One conductor joins six studs in a 32 V fuse block and carries up to 250 A from either M8 stud to the rest. From the block's centre, two M8 studs stand at x −38.8 and −12.3, y 25.4, and four M5 studs at x 14, y ±9 and ±27; all have collars at one height, and nuts clamp the bar on them. Fuse blades lie flat on its top, and the fuses' other seats will be set to that level. Fuse bodies hang below the blades: those at the M5 studs begin at x 20.7, those at the M8 studs at y 14.75 and below. The second M8 fuse's body and isolated end reach x −3, and the bar must keep 3 mm from them. Air is damp and salty. The block sells 20,000 a year.

At about 3.5 A/mm², 250 A needs some 71 mm² of copper. A 3 mm bar would have to be 24 mm wide along the M5 studs and would run under the isolated fuse end. At 5 mm thick, 14.5 mm is enough there (3.4 A/mm²), and the bar stays 8.5 mm clear. The leg under the M8 studs is 18 mm wide. Beside the holes about 45 mm² remains, for a few millimetres.

The result is a flat L, 67.8 × 67.4 mm. Its outer edge stops at x 20, just short of the fuse bodies.

I cut it from strip in a die. The outer and inner elbows have the same 2.5 mm radius, so each L nests against the next with no web between.

Holes of 8.8 and 5.5 mm drop over all six studs with some play. They are drilled, because as little as 3.25 mm of copper lies beside them, less than the thickness, and piercing would bulge the edge. Tin keeps the contact faces from corroding.

The part in CadQuery (millimetres):

```python
"""Busbar. A flat L on six collars of one height. Its inner edge is the outer edge of the next L in the strip."""

import cadquery as cq

MEGA_SPAN, MEGA_COLUMNS = 50.8, (-38.8, -12.3)
MIDI_SPAN, MIDI_X, MIDI_PITCH = 30, 29, 18
MIDI_ROWS = [(row - 1.5) * MIDI_PITCH for row in range(4)]
BUS_X, BUS_Y = MIDI_X - MIDI_SPAN / 2, MEGA_SPAN / 2
M8_BUS = [(x, BUS_Y) for x in MEGA_COLUMNS]
M5_BUS = [(BUS_X, y) for y in MIDI_ROWS]
BUS_T, BUS_M8_HOLE = 5, 8.8
BUS_WIDE = 18
BUS_NARROW = 14.5
BUS_END = 9
BUS_R = 2.5
M5_HOLE = 5.5
BUS_EDGE = 6  # from the M5 holes to the edge that faces the MIDI fuses' bodies, and to the leg's end
BUS_LEFT, BUS_OUTER = MEGA_COLUMNS[0] - BUS_END, BUS_X + BUS_EDGE
BUS_INNER, BUS_FRONT, BUS_REAR = BUS_OUTER - BUS_NARROW, MIDI_ROWS[0] - BUS_EDGE, BUS_Y + BUS_WIDE / 2

elbow = (cq.selectors.NearestToPointSelector((BUS_OUTER, BUS_REAR, BUS_T / 2))
         + cq.selectors.NearestToPointSelector((BUS_INNER, BUS_REAR - BUS_WIDE, BUS_T / 2)))

bar = (
    cq.Workplane("XY")
    .polyline([(BUS_INNER, BUS_FRONT), (BUS_OUTER, BUS_FRONT), (BUS_OUTER, BUS_REAR), (BUS_LEFT, BUS_REAR),
               (BUS_LEFT, BUS_REAR - BUS_WIDE), (BUS_INNER, BUS_REAR - BUS_WIDE)])
    .close()
    .extrude(BUS_T)
    .edges("|Z").edges(elbow).fillet(BUS_R)
    .faces(">Z").workplane(origin=(0, 0, 0))
    .pushPoints(M8_BUS).hole(BUS_M8_HOLE)
    .pushPoints(M5_BUS).hole(M5_HOLE)
)

result = bar
```
